- Fills the notch under the front of a towed battery box, so that nothing catches there and knocks don't reach the box's wall.
- Datum: the notch's rear wall, y forward; z from the beam below the box.
- The notch is 46 mm high, and open at the front and the sides. The beam below is 84 mm wide and ends at y = 24. The box's overhang above narrows from 83 mm at the rear wall to 62 at its front edge, y = 22.
- The rear wall is tapped M4 at 35.5 mm to each side of the middle, at z = 13 and 35.
- It seals nothing; water may reach all round it.
- Load: bumps in handling, with a module of about 8 kg behind it.
- Light, please: the crawler is carried by hand.
- Ten a year, washed with disinfectant.

This is a bumper with fixed outside sizes, so the work lies in taking weight out and keeping it easy to fit. I mill it from 6061 in two clampings and anodise it against the washing.

It is 84 x 24 x 45.5 mm, which leaves 0.2 mm below and 0.3 mm above: the block never carries the box or pushes it off its seat. The front edges have a 1.5 mm chamfer.

From the rear a pocket of 56 x 35 mm, 19 deep, removes about 100 g of 250 g. A front wall of 5 mm remains, with about 5 mm above and below. At the sides 14 mm stay solid, since the screws pass there. Their heads sit in counterbores, 2 mm below the front face, so they can't catch, and 18 mm of metal is clamped under each head.

Water seeps into the pocket at the rear face, up to 37 g of it, and with a closed front wall the disinfectant couldn't rinse it out. So the front wall has two 8 mm holes on the middle line, at z = 9 and 37: the pocket is rinsed through the upper one, and empties through the lower one when the nose is tipped down. They cut 0.5 mm into the pocket's floor and roof, so no sill holds water back.

The part in FreeCAD (millimetres):

```python
"""Nose block. Here the notch's rear wall lies at y = 128, and the top of the beam at z = -1."""

import FreeCAD as App
import Part
from FreeCAD import Vector

Y = Vector(0, 1, 0)
CLEARANCE = {1.6: 1.8, 2: 2.4, 2.5: 2.9, 3: 3.4, 4: 4.5, 5: 5.5, 6: 6.6}  # ISO 273
COUNTERBORE = {1.6: 3.4, 2: 4.4, 2.5: 5.2, 3: 6.4, 4: 7.6, 5: 9.5, 6: 11}
CAP = "ISO4762"


def grid(us, vs):
    return [(u, v) for u in us for v in vs]


def pair(size):
    return (-size, size)


class Screws:
    """A pattern of like screws. The pieces that they join cut their holes from it."""

    def __init__(self, standard, d, length, places):
        self.standard, self.d, self.length, self.seats = standard, d, length, places


BOX_X = 42
BOX_BOTTOM = -1
NOTCH_Y = 128
NOTCH_Z = 45
CARRIER_Y = (-128, 152)
NOSE_SCREWS = Screws(CAP, 4, 25, [Vector(x, NOTCH_Y + 18, z) for x, z in grid(pair(35.5), (12, 34))])


def bore(places, d, depth):
    """Holes that run rearward from their places."""
    return [Part.makeCylinder(d / 2, depth, p, -Y) for p in places]


def clear(screws, sunk):
    """Clearance holes, with a counterbore that runs so far above the seat."""
    holes = bore(screws.seats, CLEARANCE[screws.d], screws.length)
    heads = [Part.makeCylinder(COUNTERBORE[screws.d] / 2, sunk, p, Y) for p in screws.seats]
    return holes + heads


block = Part.makeBox(
    2 * BOX_X, CARRIER_Y[1] - NOTCH_Y, NOTCH_Z - BOX_BOTTOM - 0.5,
    Vector(-BOX_X, NOTCH_Y, BOX_BOTTOM + 0.2),
)
front = [e for e in block.Edges if e.CenterOfMass.y > CARRIER_Y[1] - 0.01]
block = block.makeChamfer(1.5, front)

pocket = Part.makeBox(56, 19, 35, Vector(-56 / 2, NOTCH_Y, (NOTCH_Z + BOX_BOTTOM) / 2 - 35 / 2))
corners = [e for e in pocket.Edges if abs(e.tangentAt(e.FirstParameter).y) > 0.99]
pocket = pocket.makeFillet(6.5, corners)
block = block.cut(pocket)

drains = bore([Vector(0, CARRIER_Y[1], z) for z in (8, 36)], 8, 6)  # drain and rinse the pocket; they cut into its floor and roof
for tool in drains + clear(NOSE_SCREWS, sunk=10):
    block = block.cut(tool)

result = block.removeSplitter()
Part.show(result)
```
